A drone's dusty cooling duct is separated from its electronics bay by a foam bulkhead. Leads must cross it without letting the air through.

- Datum: middle of the opening's top edge; y across, z up.
- Opening: 57.4 mm wide, 12 mm deep, in a bulkhead 6 mm thick. The body's upper half closes it at z 0 after the leads are laid.
- Two power leads, 4.5 mm, at y -9 and -1.
- One 1.6 mm lead at y 6, one 2 mm lead at y 12.
- Two flat groups of three 1.4 mm cores, 5.6 mm wide, at y ±21.
- The two power leads end in one shared plug of 8.2 x 15.6 mm, which must pass the bulkhead when the seal is out.
- Vibration; air up to about 50 °C.
- Needed: 300 a year.

Closed holes would mean threading each lead, and the power leads' plug is larger than any hole that seals. So the seal is a comb: six slots open at the top, into which the leads are pressed from above. The upper half of the body then shuts them. With the comb out, the 8.2 mm plug passes the 12 mm opening.

It is soft closed-cell polyethylene foam, 58 x 13 mm and 6 mm thick like the bulkhead. Being 0.6 mm wider and 1 mm higher than the opening, it is squeezed and seals at its ends and against the roof.

Each slot is 0.2 mm wider than its lead and has a rounded floor. Below the closing face the power slots are 4.5 mm deep, so those leads lie just under it; the others are 2 mm deep. The free comb stands 1 mm above that face, which makes its slots 5.5 and 3 mm deep. Between the two power leads 3.3 mm of foam remains, enough to keep the comb in one piece.

A 12 mm comb with dry slots lets air through: up to about 21 mm² stays open round the leads, 13 mm² of it in the two flat slots, and the roof only touches the comb's top. Hence the extra 1 mm of height; and each slot gets soft, non-hardening sealing putty before its lead is pressed in, enough to fill it round the lead or cores up to the comb's top, so that the roof presses on the putty too.

A flat outline with narrow slots suits the laser and needs no die. Polyethylene gives off no chlorine there, as neoprene or PVC foam would.

The part in CadQuery (millimetres):

```python
"""Bulkhead grommet. A comb that the roof shuts; without it, the power leads' plug passes the bulkhead. Lies flat: x is the aircraft's y, y its z."""

import cadquery as cq

FORMER_T = 6
GROMMET_SIZE = (58, 13)
ROOF_SQUEEZE = 1  # the free comb stands that far above the closing face, which is at y = 0
LEAD_WAYS = {"minus": (-9, 4.5), "plus": (-1, 4.5), "throttle": (6, 1.6), "antenna": (12, 2), "left servo": (21, 5.6), "right servo": (-21, 5.6)}  # in the grommet: y, width


def lead_depth(name):
    return 2 if "servo" in name else max(LEAD_WAYS[name][1], 2)


part = cq.Workplane("XY").center(0, ROOF_SQUEEZE - GROMMET_SIZE[1] / 2).rect(*GROMMET_SIZE).extrude(FORMER_T)
for name, (y, width) in LEAD_WAYS.items():  # the slots get sealing putty before the leads
    slot = (
        cq.Workplane("XY")
        .center(y, ROOF_SQUEEZE)
        .rect(width + 0.2, 2 * (lead_depth(name) + ROOF_SQUEEZE))
        .extrude(FORMER_T)
        .edges("|Z")
        .fillet(min(width, lead_depth(name)) / 2)
    )
    part = part.cut(slot)

result = part
```
